A toy car needs a bright, see-through panel along its left flank, for looks only. It hangs on a 3 mm square bamboo rail, 3.9 mm over the corners, of which 77 mm lies free between two connectors; it goes on the rail before the rail goes into the car. Toward the tower there is 15 mm of room from the rail's axis, outward there is plenty, and 24 mm below the rail a gear must pass when it slides off the rear axle. It mustn't swing round the rail, and it has to survive being bent by children. 50,000 a year, as cheap as possible.

With no load but handling, thin sheet is enough. I choose 0.5 mm polypropylene, because it takes a crease without cracking and comes in clear colours. A steel-rule die cuts outline and holes in one stroke, which costs far less than a mould.

The blade is 72.4 mm long and leaves a few millimetres of the free rail bare. At each end an 11 mm square tab folds inward, with the rail through its middle, so the blade stands 5 mm outside the rail's axis and the tabs end 5.5 mm inside it.

The holes are round, 3.5 mm across. The stick's corners cut into them by 0.2 mm, and that keys the fin against turning without a square hole to align. The lower edge sweeps down to 15 mm below the rail toward the back, with a 24 mm radius. The tabs' free corners are rounded to 2 mm for small fingers.

The model, in build123d:

```python
"""Left fin."""

from build123d import *

FIN_T, FIN_BEND_R, FIN_L, FIN_TAB, FIN_TAB_R = 0.5, 0.5, 72.4, 11, 2
FIN_KEEL, FIN_KEEL_R = (61.5, -17.2), 24  # corner of the lower edge: back from the front tab, down from the rail
FIN_HOLE = 3.5  # the stick's corners notch it by 0.2, and so key the fin
side = 1

out, fold = FIN_TAB / 2, FIN_BEND_R + FIN_T
with BuildPart() as sheet:
    with BuildSketch() as plan:
        with Locations((0, FIN_L / 2)):
            Rectangle(FIN_TAB, FIN_L)
        fillet(plan.vertices().group_by(Axis.X)[-1 if side > 0 else 0], fold)
        with Locations((side * (-FIN_T - FIN_TAB / 2), FIN_L / 2)):
            RectangleRounded(2 * FIN_TAB, FIN_L - 2 * FIN_T, FIN_BEND_R, mode=Mode.SUBTRACT)
    extrude(amount=FIN_TAB / 2, both=True)
    fillet(sheet.edges().filter_by(Axis.Y).group_by(Axis.X)[0 if side > 0 else -1], FIN_TAB_R)
    with BuildSketch(Plane.YZ.offset(side * (out - FIN_T / 2))) as keel:
        Polygon((fold, -out), FIN_KEEL, (FIN_L - fold, -out), align=None)
        fillet(keel.vertices().sort_by(Axis.Y)[0], FIN_KEEL_R)
    extrude(amount=FIN_T / 2, both=True)
    Cylinder(FIN_HOLE / 2, 3 * FIN_L, rotation=(90, 0, 0), mode=Mode.SUBTRACT)

result = sheet.part
```
